Please design the hub of a two-blade folding propeller, 762 mm in diameter, for an agricultural drone.

The datum is the motor's mounting face, 40 mm across. It has an 8 mm pilot, 5 mm high, and four M4 threads, 9 mm deep, on a 30 mm circle. Each blade has a round root, 24 mm in diameter and 8 mm thick, and pivots 31 mm from the motor's axis. It turns on an 8 mm steel sleeve clamped by an M5 bolt. A separate bridge, 4 mm thick, holds the sleeves' upper ends. Its underside must lie 10.7 mm above the surface under the blades, and one central M4 screw holds it.

At 4,500 rpm each blade pulls outward with 2 kN, shared by hub and bridge. Motor torque peaks at 5.5 N m. The blades fold more than 90 degrees either way. We make 1,800 hubs a year.

The hub is a 40 mm disc, matching the motor's face, with a bar 20 mm wide running out to both pivots. Both are 8 mm thick, so M4 x 16 screws reach 8 mm into the motor.

Each pivot has a recess for the steel sleeve, 8 mm across and 2 mm deep, above a 5.2 mm bolt hole. The sleeve carries the pull into the recess, not the bolt's thread. If the hub takes half, 1 kN acts on about 113 mm² beside the hole: 9 MPa.

A central post rises 10.7 mm above the bar to carry the bridge. It measures only 24 x 12 mm, so the heads of the motor screws clear it by about 2 mm and the blade roots swing past. It is tapped M4.

From below, an 8.1 mm bore, 7 mm deep, centres the hub on the pilot. It is milled from 6061-T6 from the top, then faced and bored, tumbled and anodised.

CAD program (build123d, mm):

```python
"""Propeller hub."""

import math
from build123d import *

CLEAR = {2.5: 2.9, 3: 3.4, 4: 4.5, 5: 5.5}  # ISO 273 medium
SEAT_PCD = 30
PILOT_D = 8
HUB_D = 40
HUB_T = 8
BAR_W = 20
BLADE_PIVOT = 31
ROOT_T = 8
WASHER_T = 1
POST = (24, 12)
BLADE_SLEEVE_D, BLADE_SLEEVE_SEAT, BLADE_BOLT_HOLE, BLADE_SPRING_GAP = 8, 2, 5.2, 0.7
BRIDGE_SEAT = HUB_T + ROOT_T + 2 * WASHER_T + BLADE_SPRING_GAP
PILOT_DEPTH = 7


def polar(r, angle):
    return r * math.cos(math.radians(angle)), r * math.sin(math.radians(angle))


def bolt_circle(pcd, start=45):
    return [polar(pcd / 2, start + 90 * k) for k in range(4)]


with BuildPart() as part:
    with BuildSketch() as sketch:
        Circle(HUB_D / 2)
        SlotCenterToCenter(2 * BLADE_PIVOT, BAR_W)
        fillet([v for v in sketch.vertices() if abs(v.X) < HUB_D / 2], 7)
    extrude(amount=HUB_T)
    with BuildSketch():
        SlotOverall(*POST)
    extrude(amount=BRIDGE_SEAT)
    with Locations(*bolt_circle(SEAT_PCD)):
        Hole(CLEAR[4] / 2)
    with Locations(*[(s * BLADE_PIVOT, 0, HUB_T) for s in (-1, 1)]):
        CounterBoreHole(BLADE_BOLT_HOLE / 2, BLADE_SLEEVE_D / 2, BLADE_SLEEVE_SEAT)
    Hole(2)
    with Locations(Rot(180, 0, 0)):
        Hole(PILOT_D / 2 + 0.05, PILOT_DEPTH)

result = part.part
```
